Six of these contacts carry the 12 V output of a hot-swap power supply into the host's sockets, at 15 A each. In mm: x from the blade's middle, y from the case's end (host toward -y), z from the board's top.

- The host's socket is a slot with two contact faces 2.4 apart, one on each side of the blade.
- The blade must meet it before the signal pins, whose tips lie at y -22; the connector's rim is at -24.
- It is pushed in from behind through a plastic wall at y -15.7 to -13.7, by an opening 2.3 wide at z 0.9-7.1, and must stay there when mated.
- Behind the wall, a chamber 3.6 wide and 9.8 high is open toward the board.
- The board is 1.6 thick, with 1.2 holes at x ±0.9, four a side, from y -10.6 at 2.54 pitch.
- Quantity: 120,000 a year.

The socket presses from both sides, so the blade is a pair of springy leaves whose forces balance. A bridge over the top joins them, and the whole contact is one blank of 0.5 mm brass, formed on a multi-slide and gold-plated.

The two leaves give 6.2 mm² of section: 15 / 6.2 = 2.4 A/mm². Eight tails, 0.8 mm wide, give 3.2 mm², or 4.7 A/mm², over their short length.

Each leaf bulges by 0.25 mm at its knee. Free, the pair measures 2.8 mm there, and the socket squeezes each leaf by 0.2. The noses turn in to 2 mm across, which leads them into the slot. Their tips lie at y -23, 1 mm ahead of the signal pins. The socket's faces first touch the leaves about 1 mm behind these tips, so whether power makes first is to be tested.

Barbs on the leaves' edges grip the wall and resist the push of mating. Brass is cheap at this quantity but relaxes when warm, so the contact force over life is to be tested.

CAD program (CadQuery, mm):

```python
"""Power blade."""

import math

import cadquery as cq

LEAD_END = -3
PIN_PITCH = 2.54
BLADE_TAIL_YS = [-10.6 + i * PIN_PITCH for i in range(4)]
BLADE_T, BLADE_R, BLADE_GAP, BLADE_TAIL_W = 0.5, 0.4, 1.8, 0.8  # the gap runs from middle to middle of the two leaves
BLADE_TIP, BLADE_KNEE, BLADE_SPLAY, BLADE_Z = -23, -21, -16.5, (0.9, 7.1)
BLADE_BULGE, BLADE_NOSE = 0.25, 0.15  # the socket presses each leaf at its knee; the noses stay apart
BLADE_BODY_Y, BLADE_BODY_Z, BLADE_BRIDGE_Y = (-13.5, -1.5), (0.3, 8.1), (-11, -3)
BARB_Y, BARB = (-15.4, -14.3), 0.2
BARBS = [[(BARB_Y[0], z), (BARB_Y[1], z + way * BARB), (BARB_Y[1], z)] for z, way in zip(BLADE_Z, (-1, 1))]
BRIDGE_Z = BLADE_BODY_Z[1] + BLADE_R + BLADE_T / 2
BLADE_LINE = [(-BLADE_GAP / 2, BLADE_BODY_Z[0]), (-BLADE_GAP / 2, BRIDGE_Z), (BLADE_GAP / 2, BRIDGE_Z), (BLADE_GAP / 2, BLADE_BODY_Z[0])]
LEAF_LINE = [(BLADE_GAP / 2 + out, y) for out, y in ((0, BLADE_BODY_Y[0]), (0, BLADE_SPLAY), (BLADE_BULGE, BLADE_KNEE), (-BLADE_NOSE, BLADE_TIP))]


def strip(plane, line, thickness, radius):
    """The section of a bent sheet, from its centre line and its inside radius."""
    points = [cq.Vector(*point) for point in line]
    ways = [(end - start).normalized() for start, end in zip(points, points[1:])]

    # the ends of the straight runs along the centre line, each with its direction
    stops = [(points[0], ways[0])]
    for corner, before, after in zip(points[1:], ways, ways[1:]):
        setback = (radius + thickness / 2) * math.tan(before.getAngle(after) / 2)
        stops += [(corner - before * setback, before), (corner + after * setback, after)]
    stops.append((points[-1], ways[-1]))

    left, right = [
        [(p.x - way.y * out, p.y + way.x * out) for p, way in stops]
        for out in (thickness / 2, -thickness / 2)
    ]
    section = plane.moveTo(*left[0])
    for side in (left, right[::-1]):
        if side is not left:
            section = section.lineTo(*side[0])
        for bend_start, bend_end in zip(side[1:-1:2], side[2::2]):
            section = section.lineTo(*bend_start).tangentArcPoint(bend_end, relative=False)
        section = section.lineTo(*side[-1])
    return section.close()


side_plane = cq.Workplane("YZ", origin=(BLADE_GAP / 2, 0, 0))

blade = (
    side_plane
    .moveTo(sum(BLADE_BODY_Y) / 2, sum(BLADE_BODY_Z) / 2)
    .rect(BLADE_BODY_Y[1] - BLADE_BODY_Y[0], BLADE_BODY_Z[1] - BLADE_BODY_Z[0])
    .extrude(BLADE_T / 2, both=True)
)
tails = (
    cq.Workplane("YZ", origin=(BLADE_GAP / 2, 0, 0))
    .pushPoints([(y, (LEAD_END + BLADE_BODY_Z[0]) / 2) for y in BLADE_TAIL_YS])
    .rect(BLADE_TAIL_W, BLADE_BODY_Z[0] - LEAD_END)
    .extrude(BLADE_T / 2, both=True)
)
leaf = strip(
    cq.Workplane("XY", origin=(0, 0, BLADE_Z[0])), LEAF_LINE, BLADE_T, BLADE_R
).extrude(BLADE_Z[1] - BLADE_Z[0])
blade = blade.union(tails).union(leaf)
for barb in BARBS:
    blade = blade.union(
        cq.Workplane("YZ", origin=(BLADE_GAP / 2, 0, 0))
        .polyline(barb)
        .close()
        .extrude(BLADE_T / 2, both=True)
    )
blade = blade.mirror("YZ", union=True)

bridge = strip(
    cq.Workplane("XZ", origin=(0, BLADE_BRIDGE_Y[1], 0)), BLADE_LINE, BLADE_T, BLADE_R
).extrude(BLADE_BRIDGE_Y[1] - BLADE_BRIDGE_Y[0])

result = blade.union(bridge)
```
